- Joins the two legs of a walking exoskeleton behind the wearer's pelvis and carries the battery pack.
- Datum: the hip axis fore and aft, and the side seats' mid-height.
- Side seats: upright faces 324 mm apart, outside the band, each with two M6 threads 24 mm in front of and behind the hip axis. The seat's guides allow 56 mm of height. Three fore-and-aft settings are needed.
- Wearer: the inside at the back lies 165 mm behind the hip axis and must reach the sacrum, some 140 mm below the seats. No screw head may stand out inward.
- Pack, outside at the back: four M5 screws, 110 mm apart across and 28 in height.
- Belt ends, outside at the sides: two M5 screws each, 50 mm in front of the hip axis, 28 mm apart in height.
- Leads, outside at the sides: one cable tie mount each, 22 mm long, on an M3 screw 82 mm behind the hip axis at the seats' mid-height.
- Load: opposed hip torques of 125 N m twist it.
- 100 a year; broad wearers will need a wider version.

Twist governs. A 56 × 10 mm section under 125 N m sees about 125,000 / (0.295 × 56 × 10²) = 76 MPa of shear in its plain back. 6061-T6 yields in shear at about 160, so a dearer alloy isn't needed.

The band has to go round two corners and also drop to the sacrum. I put the 143 mm drop into the flat outline, which is laser cut. Two plain 90 degree bends of 80 mm inside radius then finish the shape. A wider version needs only a longer blank.

Six M6 holes a side, 16 mm apart, pair up with the seat's two threads in three settings. These and the pack's holes are countersunk from the inside, so the heads lie flush toward the wearer. The screws of the belt and of the tie mounts have threads in the band itself.

CAD program (build123d, mm):

```python
"""Pelvic band.

The origin is at the front end of the wearer's right side, on the outer face: x runs back, with the hip axis at 62,
y runs up from the seats' mid-height and z inward.
"""

from math import atan2, radians, tan
from build123d import *

HIP_X = 198  # middle to the inner face of a hip unit
CLEARANCE = {2.5: 2.9, 3: 3.4, 4: 4.5, 5: 5.5, 6: 6.6, 8: 9}  # ISO 273
SINK = 2.24  # ISO 10642 head over thread diameter


def corners(x, y):
    return [(x, y), (-x, y), (-x, -y), (x, -y)]


LINK_GAP, PLATE = 1, 12  # a link plate and its distance from the frame
GUARD_R = 52
PLATE_BEND_R = 8 * PLATE
UPRIGHT_CRANK = 7
UPRIGHT_BENDS = ((GUARD_R, UPRIGHT_CRANK, PLATE_BEND_R), (157, -UPRIGHT_CRANK, PLATE_BEND_R))
BAND_AT = 131
BLOCK_T = 14
BAND_T, BAND_W, BAND_R, BAND_FRONT, BAND_BACK, BAND_DROP = 10, 56, 80, 62, 165, 143  # behind the wearer
BAND_RAMP, BAND_RAMP_SHIFT, BAND_FILLET = 104, 10, 40
BAND_HOLES = (-24, -8, 8, 24, 40, 56)
BAND_SADDLE = [(82, 0)]  # thread of a cable tie mount, which ends 6 clear of the side seat at the seat's rearmost setting
BELT_PLATE_Y = -50
BELT_PLATE_HOLES = [(0, -14), (0, 14)]
BELT_SCREWS = [(BELT_PLATE_Y, z) for _, z in BELT_PLATE_HOLES]
PACK_UP = 90
PACK_SCREWS = [(x, y - PACK_UP) for x, y in corners(55, 14)]
TOP = (Align.CENTER, Align.CENTER, Align.MAX)


def drill(places, d, depth):
    with Locations(*places):
        Cylinder(d / 2, depth, align=TOP, mode=Mode.SUBTRACT)


def sink(places, d):
    with Locations(*places):
        Cone(1, d / 2, d / 2 - 1, align=TOP, mode=Mode.SUBTRACT)


def countersunk(places, m, depth):
    drill(places, CLEARANCE[m], depth)
    sink(places, SINK * m)


def strip(x0, x1, width, mode=Mode.ADD):
    with Locations(((x0 + x1) / 2, 0)):
        Rectangle(x1 - x0, width, mode=mode)


def k_factor(r, t):
    return 0.38 if r <= t else 0.43 if r <= 3 * t else 0.5


def allowance(angle, r, t):
    return radians(abs(angle)) * (r + k_factor(r, t) * t)


def bend_turn(bend, t, share=1):
    """Carries the flat blank to its place beyond a bend (start, angle, inner radius), or beyond a share of it."""
    start, angle, r = bend
    z = t + r if angle > 0 else -r
    return Pos(start, 0, z) * Rot(0, -angle * share, 0) * Pos(-start - allowance(angle, r, t) * share, 0, -z)


def flanges(bends, t):
    places = [Pos()]
    for bend in bends:
        places.append(places[-1] * bend_turn(bend, t))
    return places


def chain(t, *stretches):
    """The bends and the blank's length for a run of straight lengths and (angle, inner radius) pairs."""
    x, bends = 0, []
    for stretch in stretches:
        if isinstance(stretch, tuple):
            bends.append((x, *stretch))
        x += allowance(*stretch, t) if isinstance(stretch, tuple) else stretch
    return bends, x


def cross_section(x, y0, y1, z0, z1):
    return Face(Wire.make_polygon([(x, y0, z0), (x, y1, z0), (x, y1, z1), (x, y0, z1)]))


def edges_at(blank, x):
    box = blank.bounding_box()
    inside = min(max(x, box.min.X + 1e-4), box.max.X - 1e-4)
    ys = [v.Y for v in blank.face().intersect(Edge.make_line((inside, box.min.Y - 1), (inside, box.max.Y + 1))).vertices()]
    return round(min(ys), 8), round(max(ys), 8)


def bent_stretch(blank, t, bend):
    """A sector of a ring; where the blank's edges slope, it is trimmed to them from corner to corner."""
    x0, angle, r = bend
    length = allowance(angle, r, t)
    stations = sorted({0, 1, *(round((v.X - x0) / length, 3) for v in blank.vertices() if x0 + 1 < v.X < x0 + length - 1)})
    spans = [[a + (b - a) * k / 8 for k in range(9)] for a, b in zip(stations, stations[1:])]
    edges = {share: edges_at(blank, x0 + share * length) for span in spans for share in span}
    sector = lambda y0, y1: Solid.revolve(cross_section(x0, y0, y1, 0, t), abs(angle), Axis((x0, 0, t + r if angle > 0 else -r), (0, -angle, 0)))
    if len(set(edges.values())) == 1:
        return sector(*edges[0])
    first, *others = [Solid.make_loft([bend_turn(bend, t, share) * cross_section(x0 + share * length, *edges[share], -2, t + 2).outer_wire() for share in span])
                      for span in spans]
    return sector(-500, 500).intersect(first.fuse(*others))


def fold(blank, t, bends=()):
    """Thickens a flat blank and bends it across x."""
    box, places = blank.bounding_box(), flanges(bends, t)
    starts = [box.min.X] + [x + allowance(angle, r, t) for x, angle, r in bends]
    for place, x0, x1 in zip(places, starts, [b[0] for b in bends] + [box.max.X]):
        if x1 - x0 > 0.01:
            with BuildSketch(mode=Mode.PRIVATE) as flat:
                add(blank)
                strip(x0, x1, 2000, Mode.INTERSECT)
            extrude(place * flat.sketch, t, dir=Plane(place).z_dir)
    for place, bend in zip(places, bends):
        with Locations(place):
            add(bent_stretch(blank, t, bend))


UPRIGHT_FLANGES = flanges(UPRIGHT_BENDS, PLATE)
BLOCK_SEAT = UPRIGHT_FLANGES[1] * Pos(BAND_AT, 0, PLATE)
BAND_HALF = HIP_X - LINK_GAP - BLOCK_SEAT.position.Z - BLOCK_T  # to its outer face


def band_run(r, t):
    side = BAND_FRONT + BAND_BACK - BAND_R
    return chain(t, side, (90, r), 2 * (BAND_HALF - BAND_T - BAND_R), (90, r), side)


def band_blank(r=BAND_R, t=BAND_T, width=BAND_W):
    """Level at the sides, dropping through each corner to the sacrum."""
    bends, length = band_run(r, t)
    corner = allowance(90, r, t) / allowance(90, BAND_R, BAND_T)
    mitre = width / 2 * tan(atan2(BAND_DROP, BAND_RAMP) / 2)
    edges = []
    for k in (-1, 1):
        x = bends[0][0] + (BAND_RAMP_SHIFT + k * mitre) * corner
        half = [(0, k * width / 2), (x, k * width / 2), (x + BAND_RAMP * corner, k * width / 2 - BAND_DROP)]
        edges += (half + [(length - x, y) for x, y in half[::-1]])[::-k]
    with BuildSketch() as s:
        Polygon(*edges, align=None)
        fillet([v for v in s.vertices() if 1 < v.X < length - 1], BAND_FILLET)
        fillet([v for v in s.vertices() if not 1 < v.X < length - 1], 6)
    return s.sketch, t, bends


BAND_BENDS, BAND_L = band_run(BAND_R, BAND_T)
BAND_FLANGES = flanges(BAND_BENDS, BAND_T)


def band_spots(points):
    """Places on the inside of both sides of the band, by distance behind the hip and height."""
    return ([Pos(BAND_FRONT + y, z, BAND_T) for y, z in points]
            + [BAND_FLANGES[2] * Pos(BAND_L - BAND_FRONT - y, z, BAND_T) for y, z in points])


BAND_PACK_SPOTS = [BAND_FLANGES[1] * Pos(BAND_L / 2 + x, y + PACK_UP - BAND_DROP, BAND_T) for x, y in PACK_SCREWS]

with BuildPart() as p:
    fold(*band_blank())
    countersunk(band_spots([(y, 0) for y in BAND_HOLES]), 6, BAND_T)
    countersunk(BAND_PACK_SPOTS, 5, BAND_T)
    drill(band_spots(BELT_SCREWS), 5, BAND_T)
    drill(band_spots(BAND_SADDLE), 3, BAND_T)

result = p.part
```
